- Keeps a light foot pedal from sliding on a smooth floor and passes a 300 N foot load into it.
- Fixed under a flat plastic base. Datum: centre of the base's outline, seen from above, y to the rear.
- The outline is 86 mm wide and 91 mm long. Its flanks narrow by 10° ahead of y = -13 mm. Corner radii are 7 mm at the front and 12 mm at the rear.
- The base's lower edge is rounded, so the flat face ends about 1.1 mm inside that outline.
- Two screw heads, 5.6 mm across, stand 0.6 mm below the flat face at (-17, -27.9) and (5.2, -17.6) mm. They must not touch the floor.
- Wet shoes, -10 to +60 °C; 20,000 a year.

Grip and clearance for the screw heads are the whole task, and a flat sheet gives both. I take self-adhesive natural rubber, 1.5 mm thick, and cut it with a steel-rule die.

The heads stand 0.6 mm proud, so 0.9 mm remains between them and the floor. With 300 N over roughly 7,000 mm² the pressure is only 0.04 MPa, so the sheet hardly sinks.

The outline follows the base, set in by 1.5 mm. That keeps the whole edge on the flat face, about 0.4 mm inside the start of the rounding, where it cannot peel from an unsupported lip. Two 8 mm holes leave 1.2 mm all round the screw heads, enough for sticking the sheet on by hand.

The part in FreeCAD (millimetres):

```python
"""Pad."""

from math import radians, tan

import FreeCAD as App
import Part
from FreeCAD import Vector

WIDTH = 86
LENGTH = 91
WAIST_Y, TAPER = -13, 10  # the flanks narrow ahead of the waist
CORNERS = (7, 30, 12)  # radii at front, waist and rear
SOLE_Z = 1.5
PAD_INSET = 1.5
PAD_HOLE = 8
SWITCH_HOLES = ((-2, -13.1), (20.2, -2.8))
SWITCH_AT = (-15, -14.8)


def flank_corners(side=0, end=0):
    """The corners (x, y, radius) of the pedal's right flank, set in by side, and by end at front and rear."""
    x, y = WIDTH / 2 - side, LENGTH / 2 - end
    nose = x - (y + WAIST_Y) * tan(radians(TAPER))
    return [(*at, radius - side) for at, radius in zip(((nose, -y), (x, WAIST_Y), (x, y)), CORNERS)]


def plate(height, side=0, end=0):
    """A plate of the pedal's outline, set in likewise."""
    corners = flank_corners(side, end)
    points = [Vector(x, y, 0) for x, y, _ in corners] + [Vector(-x, y, 0) for x, y, _ in corners[::-1]]
    outline = Part.makePolygon(points + points[:1])
    body = Part.Face(outline).extrude(Vector(0, 0, height))
    for _, y, radius in corners:
        at_corner = [
            edge
            for edge in body.Edges
            if edge.BoundBox.ZLength > height / 2 and abs(edge.CenterOfMass.y - y) < 0.1
        ]
        body = body.makeFillet(radius, at_corner)
    return body


# non-slip sole
result = plate(SOLE_Z, PAD_INSET, PAD_INSET)
for x, y in SWITCH_HOLES:
    at = Vector(SWITCH_AT[0] + x, SWITCH_AT[1] + y, -1)
    result = result.cut(Part.makeCylinder(PAD_HOLE / 2, SOLE_Z + 2, at))

Part.show(result)
```
